Two welded frames of a packaging cell stand side by side and are drawn together by M12 rods through their hollow posts. This part sits inside a post, round the rod.
- The post is 101.6 mm square stainless box with a 4.76 mm wall; the rod crosses it at right angles through both walls. The holes are drilled to suit this part.
- Outside, a nut 18 mm across flats bears on the post without a washer. On the other side a flat spacer with a 16 mm hole bears on it.
- Each rod is drawn to 10 kN, and the post's walls must not be pulled in.
- The cell is wiped down wet, so water must not get into the post here.
- 96 a year.

The rod's pull has to cross a hollow post without bending its walls, so a tube as long as the post is wide, 101.6 mm, stands between them. It is sawn from stainless tube, 17.46 mm outside with a 2 mm wall, and welded in at both ends, which also shuts the post against water. Each weld is fused into the joint and ground flush with the post, so that nut and spacer lie flat.

The bore of 13.46 mm gives an M12 rod 0.7 mm of room all round, for posts that don't line up exactly. The outside stays just under the nut's 18 mm, so the nut covers nearly the whole end. The section is 97 mm², and 10 kN on it gives 103 MPa, about half of what 304 yields at. At the spacer's end only the outer 0.7 mm of the wall lies under the plate, so the weld and the post's wall share the load there.

CAD program (OpenSCAD, mm):

```openscad
// Post sleeve.

$fn = 96;

POST = 101.6;
SLEEVE_D = 17.462;
SLEEVE_WALL = 2;
eps = 0.01;

outer = SLEEVE_D;
inner = SLEEVE_D - 2 * SLEEVE_WALL;
length = POST;

module sleeve() {
    difference() {
        cylinder(d = outer, h = length);
        translate([0, 0, -eps])
            cylinder(d = inner, h = length + 2 * eps);
    }
}

sleeve();
```
